Round the screen of a cream-coloured indoor intercom, a dark frame has to hide the window's edges and lead the eye to the picture. Taking the middle of the frame's recess floor as datum, the recess is 100.4 x 92.4 mm with 5.2 mm corners and 2.5 mm deep; a 92 x 72 mm window lies flush with its floor, centred 5 mm above the datum, and the 82 x 62 mm picture shares the window's centre. Cleaning cloths rub it, a hand leaning on the screen bears on it too, and 50,000 are made a year.

Black ABS, moulded in colour, needs no paint that a cloth could wear off. The frame is 100 x 92 mm, which leaves 0.2 mm all round in the recess, and 3 mm thick, so it stands 0.5 mm proud of the case.

Its opening is the picture's own 82 x 62 mm, so it laps the window's rim by 5 mm on every side and covers the cut edge. From a 2 mm rim at the front the face slopes down to a land 1 mm thick at the picture. Seen from the side, that shallow bevel hides less of the picture than an upright 3 mm edge would.

The opening narrows steadily toward the back, so the mould opens straight with no undercut. The gate is on the lower edge, where the recess hides its mark. The back is flat for adhesive tape.

CAD program (CadQuery, mm):

```python
"""Surround."""

import cadquery as cq

DRAFT = 1.5
PLAY = 0.2
SURROUND_W, SURROUND_H, SURROUND_R, SURROUND_Y, SURROUND_RIM = 100, 92, 5, 50, 2
PICTURE_W, PICTURE_H, PICTURE_Y = 82, 62, 55
SURROUND_T = 3
SURROUND_LAND = 1


def rounded(w, h, r):
    """A rounded rectangle."""
    return cq.Sketch().rect(w, h).vertices().fillet(r)


body = (
    cq.Workplane("XY")
    .placeSketch(rounded(SURROUND_W, SURROUND_H, SURROUND_R))
    .extrude(SURROUND_T, taper=DRAFT)
    .faces(">Z")
    .edges()
    .fillet(0.6)
)

y = PICTURE_Y - SURROUND_Y
opening = (
    cq.Workplane("XY")
    .placeSketch(
        rounded(PICTURE_W, PICTURE_H, 1).moved(cq.Location(cq.Vector(0, y, 0))),
        rounded(PICTURE_W + PLAY, PICTURE_H + PLAY, 1).moved(cq.Location(cq.Vector(0, y, SURROUND_LAND))),
        rounded(
            SURROUND_W - 2 * SURROUND_RIM, SURROUND_H - 2 * SURROUND_RIM, SURROUND_R - SURROUND_RIM
        ).moved(cq.Location(cq.Vector(0, 0, SURROUND_T))),
    )
    .loft(ruled=True)
)

result = body.cut(opening)
```
